All of a small robot's gripper is built on this level base, which plugs into the forearm. The datum lies midway between the two crank axes, at (0, ±12.5) mm, x forward. The crank at +12.5 sits on a micro servo's shaft; the servo's case is 22.8 × 12.2 mm, long side across the arm and centred at y = 7.2, with M2 ear screws 27.8 mm apart. M3 pivots go at (0, −12.5) and (16, ±5.5).

Behind, a 3 mm cross plate has its front face at x = −18.5, with slots 11.15 × 3.05 mm at y = 3 ± 9.5, cut 0.05 mm wider than the measured sheet, and an M3 screw at y = 3. It should be sprung forward by 0.2 mm. The forearm's 3 mm sides end at x = −16, with inner faces at y = −14.5 and 20.5. The gripper holds 50 g at x = 67; a crash puts 7.2 N at x = 68. 400 a year.

The cranks' teeth mesh only if servo and pivot are the right distance apart, so one laser cut in 3 mm acrylic makes both. The servo's window is 12.4 × 23 mm, 0.1 mm clear all round, and nothing needs adjusting.

At the back, two toes overlap the forearm's sides by 2 mm and stop on their ends. The root stops at x = −18.3, 0.2 mm short of the cross plate, so the screw springs that plate forward. The screw pulls on a nut in a T-slot, whose loaded corners have 0.6 mm reliefs against cracks, as do the tabs' roots.

The palm is 44 mm wide. Across the window and holes at x = 0 only 13.3 mm is left: 0.49 × 67 / 20 = 1.6 MPa in work and 7.2 × 68 / 20 = 24.5 MPa in a crash. In front it tapers to a 14 mm nose, with 2.4 mm or more round the pivots.

CAD program (build123d, mm):

```python
"""Palm."""

from build123d import *

T = 3  # the acrylic sheet
PLAY = 0.3  # between the root and each of the forearm's sides; the acrylic is bought to 3 +-0.15
LEAD_IN = 0.5
EDGE_R = 0.8
RELIEF_R = 0.6  # keeps cracks from starting at the palm's tabs and in nut pockets
M2_HOLE = 2.3
CLOSE_HOLE = 3.1  # locates an M3 screw at a pivot
T_CHANNEL, T_DEPTH = 3.2, 8  # T-slot for an M3 x 10 screw
T_NUT_W, T_NUT_H, T_NUT_AT = 5.7, 2.7, 3.5  # its pocket for an ISO 4032 nut
WINDOW_R = 0.8
HORN_FACE = 18
MICRO_L = 22.8
MICRO_W = 12.2
MICRO_AXIS = 6.1
MICRO_MID = MICRO_AXIS - MICRO_L / 2
MICRO_EAR_PITCH = 27.8
MICRO_WINDOW = (MICRO_W + 0.2, MICRO_L + 0.2)  # locates the case, and so sets the gears' mesh
UPPER_GAP = 50
FORE_END = 66
FORE_GAP = 35
FORE_NEAR = -UPPER_GAP / 2 + HORN_FACE + T  # inner face of the forearm's side at -y, before GRIP_Y is taken off to reach the palm's datum
FORE_MID = FORE_NEAR + FORE_GAP / 2
END_X = 63.5
PALM_TAB, PALM_TAB_PITCH = 11, 19
PALM_TOE, PALM_DRAW = 2, 0.2
GRIP_X, GRIP_Y = 82, 10.5
PALM_W, PALM_BACK, PALM_SIDE, PALM_FRONT, PALM_NOSE = 44, -13, 6, 20.5, 7
PITCH_R = 12.5  # the teeth are shifted outward by 0.3 of a module, and roll on this circle
IDLER_X, IDLER_Y = 16, 5.5


def t_slot():
    """Opens at the origin and runs along +x."""
    with BuildSketch(mode=Mode.PRIVATE) as slot:
        Rectangle(T_DEPTH, T_CHANNEL, align=(Align.MIN, Align.CENTER))
        with Locations((T_NUT_AT, 0)):
            Rectangle(T_NUT_H, T_NUT_W, align=(Align.MIN, Align.CENTER))
        with Locations((T_NUT_AT + RELIEF_R, 0)):
            with GridLocations(0, T_NUT_W, 1, 2):
                Circle(RELIEF_R)
    return slot.sketch


def tab(width):
    """Stands out from the origin toward -x, through one sheet."""
    with BuildSketch(mode=Mode.PRIVATE) as tongue:
        Rectangle(T, width, align=(Align.MAX, Align.CENTER))
        chamfer(tongue.vertices().group_by(Axis.X)[0], LEAD_IN)
    return tongue.sketch


root, toe, mid = END_X + PALM_DRAW - GRIP_X, FORE_END - GRIP_X, FORE_MID - GRIP_Y
near, far = mid - PALM_W / 2, mid + PALM_W / 2
neck, toes = FORE_GAP / 2 - PLAY, FORE_GAP / 2 + PALM_TOE
shoulder = ((root, neck), (toe, neck), (toe, toes - LEAD_IN), (toe + LEAD_IN, toes), (PALM_BACK, toes), (PALM_BACK, PALM_W / 2))
with BuildPart() as palm:
    with BuildSketch() as outline:
        Polygon(*[(x, mid - y) for x, y in shoulder], (PALM_SIDE, near), (PALM_FRONT, -PALM_NOSE), (PALM_FRONT, PALM_NOSE), (PALM_SIDE, far),
                *[(x, mid + y) for x, y in reversed(shoulder)], align=None)
        fillet(outline.vertices().filter_by_position(Axis.X, PALM_BACK - 1, PALM_FRONT + 1), EDGE_R)
        with Locations((root, mid)):
            with GridLocations(0, PALM_TAB_PITCH, 1, 2):
                add(tab(PALM_TAB))
                with GridLocations(0, PALM_TAB + 2 * RELIEF_R, 1, 2):
                    Circle(RELIEF_R, mode=Mode.SUBTRACT)
        with Locations((root - PALM_DRAW, mid)):
            add(t_slot(), mode=Mode.SUBTRACT)
        with Locations((0, PITCH_R + MICRO_MID)):  # the micro servo's window and screws
            RectangleRounded(*MICRO_WINDOW, WINDOW_R, mode=Mode.SUBTRACT)
            with GridLocations(0, MICRO_EAR_PITCH, 1, 2):
                Circle(M2_HOLE / 2, mode=Mode.SUBTRACT)
        with Locations((0, -PITCH_R), (IDLER_X, -IDLER_Y), (IDLER_X, IDLER_Y)):
            Circle(CLOSE_HOLE / 2, mode=Mode.SUBTRACT)
    extrude(amount=T)

result = palm.part
```
